In a nose-first landing at 10 g, a 900 g battery must not reach the camera mount just ahead of it. Please design the barrier, 1,500 a year.

It stands across a foam body from y = 188 to 191. Inside its 8 mm walls the body is about 93 wide here, widest at z = 89, and the floor is at z = 42. Grooves 2 deep run round the walls. Solid foam closes the roof above z = 117, also grooved 2 deep.

The battery's front face, 66 wide, bears on it from z = 56 to 100. A 3 mm floor tray, z = 53 to 56, ends in two tabs 14 wide at x = ±17. Four camera leads, 1 to 2 mm thick, pass forward on the left beside the battery, near z = 86. Screw heads begin nearly 8 mm ahead.

At 10 g the battery pushes with 0.9 × 9.81 × 10 = 88 N. I use 3 mm birch plywood, which fills the available depth and is stiff for its weight. Laser cutting gives the curved outline without a tool.

The plate follows the body's section and enters the groove all round, so it is about 97 mm wide and reaches up to z = 119. Counting only a strip as tall as the battery, the moment is 44 N × 32 mm = 1,410 N·mm. Over a section modulus of 66 mm³ that is 21 MPa. Three-ply birch bears about 60 MPa along its face grain but only about 10 MPa across it, so the plate must be cut with its face grain running from side to side of the body. The plywood above and below helps, and so do the tray's tabs, which are glued into two slots of 14.2 × 3.2 mm.

The leads share one 9 mm hole at x = -40, z = 86. Its inner edge lies at 35.5 mm, outside the battery's 33 mm, so the pack bears on unbroken plywood and cannot pinch a lead.

The part in FreeCAD (millimetres):

```python
"""Nose bulkhead. The battery's whole front bears on it, and it stands between the cells and the camera mount's screws and leads.
Drawn flat: x runs to the left, y is the brief's height z, and z runs forward from the brief's y = 188."""

import math
import FreeCAD as App
import Part
from FreeCAD import Vector

SIDES = (1, -1)  # left, right
PLY = 3
HULL = [
    (-850, 7, 59, 78, 2.3, 66),
    (-800, 14, 47, 86, 2.3, 60),
    (-720, 22, 40, 95, 2.4, 58),
    (-650, 28, 36, 103, 2.4, 63),
    (-585, 33, 33, 111, 2.5, 68),
    (-480, 44, 27, 124, 2.5, 74),
    (-400, 55, 23, 137, 2.6, 80),
    (-320, 65, 19, 155, 2.6, 87),
    (-240, 70, 17, 165, 2.6, 91),
    (-120, 72, 16, 168, 2.6, 92),
    (20, 71, 17, 166, 2.6, 92),
    (100, 67, 22, 159, 2.5, 91),
    (165, 59, 30, 149, 2.3, 90),
    (205, 52, 37, 140, 2.1, 89),
    (228, 46, 42, 134, 2, 88),
]
BRIDGES = (((175, 197), 117), ((-8, 22), 133), ((-222, -190), 134))  # solid foam across the roof: y, underside; this plate stands under the first
TRAY_Z = 56
BULKHEAD_INSET = 6
BATTERY_Y = 188
TAB_X, TAB_W, TAB_PLAY = 17, 14, 0.2  # tabs of the floor tray's front edge
NOSE_BULKHEAD_TOP, NOSE_LEADS_AT, NOSE_LEADS_D = BRIDGES[0][1] + 2, (-40, 86), 9


def row_at(rows, place):
    """A table's row between two of its rows."""
    a, b = next(((a, b) for a, b in zip(rows, rows[1:]) if place <= b[0]), rows[-2:])
    return tuple(u + (v - u) * (place - a[0]) / (b[0] - a[0]) for u, v in zip(a, b))


def oval(half, low, high, n, mid, inset=0):
    """A cross-section of the body."""
    points = []
    for k in range(24):
        c, s = math.cos(k * math.pi / 12), math.sin(k * math.pi / 12)
        r = (abs(c) ** n + abs(s) ** n) ** (-1 / n)
        points.append(Vector((half - inset) * r * c, mid + ((high - mid if s > 0 else mid - low) - inset) * r * s, 0))
    curve = Part.BSplineCurve()
    curve.interpolate(Points=points, PeriodicFlag=True, Parameters=[float(k) for k in range(25)])
    curve.setOrigin(7)  # the seam goes to the top, which is cut away
    return Part.Wire([curve.toShape()])


def tabs(y, grow=0):
    """A pair of tabs, or their slots."""
    width, height = TAB_W + grow, PLY + grow
    return [Part.makeBox(width, height, PLY + 2, Vector(s * TAB_X - width / 2, y - height / 2, -1)) for s in SIDES]


section = oval(*row_at(HULL, BATTERY_Y + PLY / 2)[1:], BULKHEAD_INSET)
bulkhead = Part.Face(section).extrude(Vector(0, 0, PLY))
bulkhead = bulkhead.cut(Part.makeBox(200, 100, PLY + 2, Vector(-100, NOSE_BULKHEAD_TOP, -1)))
for slot in tabs(TRAY_Z - PLY / 2, TAB_PLAY):
    bulkhead = bulkhead.cut(slot)
bulkhead = bulkhead.cut(Part.makeCylinder(NOSE_LEADS_D / 2, PLY + 2, Vector(-NOSE_LEADS_AT[0], NOSE_LEADS_AT[1], -1)))

result = bulkhead
Part.show(result)
```
